A wet sponge roller wipes a soldering tip. Its front end piece keeps the sponge on the shaft and comes off whenever the sponge is changed. Datum: the shaft's axis at the sponge's front face; distances run forward.

- Shaft: a 10 mm shoulder at the datum, then an M6 thread from 2 to 7 mm, then a 4.7 mm journal.
- Sponge: 25 mm across with a bore of about 10 mm. It must not creep forward.
- The wall with the journal's bearing begins at 7.5 mm. The roller slopes down toward it at 25° and only the end piece stops it there, so the piece may run lightly on the wall but must leave the roller some end play.
- A second roller turns beside it: stay within 11 mm of the axis.
- Tightened and loosened by wet fingers, without a tool.
- Water, flux and solder crumbs; about 10 rpm.
- 40 a year.

Acetal suits this place: it doesn't rust, takes up little water, and its M6 thread runs freely by hand. At 40 a year it is turned from rod.

The piece is 7 mm long, which leaves 0.5 mm of end play to the bearing wall. The roller slides down its slope through this gap, and the piece's front face then runs on the wall. Only part of the roller's own weight presses it there, which acetal bears easily at 10 rpm. Its rear flange is 20 mm across and 3 mm thick. It covers most of the sponge's end and gives the fingers a rim to turn, yet stays 1 mm inside the room left by the second roller. Forward of it the diameter steps down to 16 and then 10 mm.

The thread goes right through. It screws up until the flange meets the shaft's shoulder, so finger force can't crush the sponge, and all 5 mm of the shaft's thread are engaged.

CAD program (CadQuery, mm):

```python
"""Grey end driver. Screwed on finger-tight; it comes off to change the sponge.
Z runs back along the shaft's axis; the datum, the sponge's front face, is at Z = 10."""

import cadquery as cq

SPONGE_Y = 10
DRIVER_THREAD = 6
DRIVER_Z = 3

driver = (
    cq.Workplane("XY", origin=(0, 0, DRIVER_Z))
    .circle(10 / 2)
    .extrude(5 - DRIVER_Z)
    .faces(">Z")
    .workplane()
    .circle(16 / 2)
    .extrude(7 - 5)
    .faces(">Z")
    .workplane()
    .circle(20 / 2)
    .extrude(SPONGE_Y - 7)
    .faces("<Z or >Z")
    .edges()
    .chamfer(0.3)
    .faces(">Z")
    .workplane()
    .hole(DRIVER_THREAD)
)

result = driver
```
